- Two of these blocks on a spindle's nose drive the hob arbor, so that the torque doesn't rest on the taper's friction. Distances are from the nose's face and the spindle's axis.
- Spindle: nose 128.57 mm across, with a slot 25.46 mm wide and 12.5 mm deep right across it. An M8 thread in the slot's floor at 51 mm radius is there for each block.
- SK50 arbor: a flange 97.5 mm across, from 3.2 to 19.1 mm in front of the face. Its two slots are 25.7 mm wide, with floors 35.5 and 37.7 mm from the axis.
- Torque: 1950 N m, in shocks as each hob tooth enters the cut.
- Arbors are changed often, and coolant gets in.
- A worn block must be replaceable without touching the spindle.
- 40 a year.

Each block is 25 × 25.4 × 25 mm, milled from 16MnCr5, case-hardened and ground.

- **Width:** 25.4 mm fits the spindle's slot with 0.06 mm of play and the arbor's with 0.3 mm, so arbors go on easily. Only these two sides are ground, and the ends stay dark from hardening: a block set in a quarter turn round would also enter the spindle's slot, but with 0.46 mm of play.
- **Height:** half sits in the spindle and 12.5 mm stands out, which reaches 9.3 mm into the arbor's flange.
- **Length:** it spans radii of 38.5 to 63.5 mm. Centred on its thread, that clears the deeper of the arbor's slot floors by 3 mm and the shallower by 0.8 mm. But the M8 screw has 0.5 mm of play to each side in its 9 mm hole, and nothing else places the block along the open slot. Set right in, it still clears the shallower floor by 0.3 mm; a block 26 mm long would foul it by 0.2 mm, and the arbor couldn't seat. Only its outer corners pass the nose's edge, by 0.5 mm, or by 1 mm when it is set right out.
- **Hardness:** the flange touches each block over about 8.5 × 9.3 = 79 mm². If the taper carried nothing, each would take 1950/(2 × 0.0428) = 22.8 kN, or about 290 MPa, and about 300 MPa when set right out. With shocks on top, soft steel would soon be dented.
- **Screw:** one M8, its head sunk 3 mm below the top. The slot takes the drive force, and the block comes off with one key.

The part in build123d (millimetres):

```python
"""Drive tenon. The origin is the middle of its foot, on the slot's floor: 12.5 mm behind the nose's face and 51 mm from the spindle's axis.
x runs along the slot, and z out of the nose."""

from build123d import *

HERE = Location()
CUT = Mode.SUBTRACT


class Bolts:
    """Screws of one size at points of a joint face; their heads bear grip above it."""

    def __init__(self, d, length, grip, points, face=HERE, kind="Screw"):
        self.d, self.length, self.grip, self.name = d, length, grip, f"{kind} M{d}x{length}"
        self.seats = [face * Pos(u, v) for u, v in points]


CLEARANCE = {4: 4.5, 5: 5.5, 6: 6.6, 8: 9, 10: 11, 12: 13.5, 16: 17.5, 20: 22, 24: 26}
COUNTERBORE = {4: 8, 5: 10, 6: 11, 8: 15, 10: 18, 12: 20, 16: 26, 20: 33, 24: 40}
TENON = (25, 25.4, 25)  # short enough to clear the arbor's slot floors wherever the screw's play lets it sit
TENON_BOLT = Bolts(8, 25, 14, [(0, 0)])


def boss(d, span, *places, mode=Mode.ADD):
    """A cylinder over span along the z axis of each place."""
    solid = Solid.make_cylinder(d / 2, abs(span[1] - span[0]), Plane.XY.offset(min(span)))
    add([solid.moved(at) for at in places or [HERE]], mode=mode)


def bore(d, span, *places):
    boss(d, span, *places, mode=CUT)


def drill(bolts, sink=0, at=HERE):
    """The clearance holes of a set of screws, counterbored by sink above the heads' seats."""
    bore(CLEARANCE[bolts.d], (0, bolts.grip), *[at * seat for seat in bolts.seats])
    if sink:
        bore(COUNTERBORE[bolts.d], (bolts.grip, bolts.grip + sink), *[at * seat for seat in bolts.seats])


def pad(size, span, at=HERE, r=0, mode=Mode.ADD):
    """A rectangle about a place, over span along its z axis."""
    solid = Solid.make_box(*size[:2], span[1] - span[0], Plane((-size[0] / 2, -size[1] / 2, span[0])))
    add((solid.fillet(r, solid.edges().filter_by(Axis.Z)) if r else solid).moved(at), mode=mode)


with BuildPart() as tenon:
    pad(TENON, (0, TENON[2]))
    drill(TENON_BOLT, 12)

result = tenon.part
```
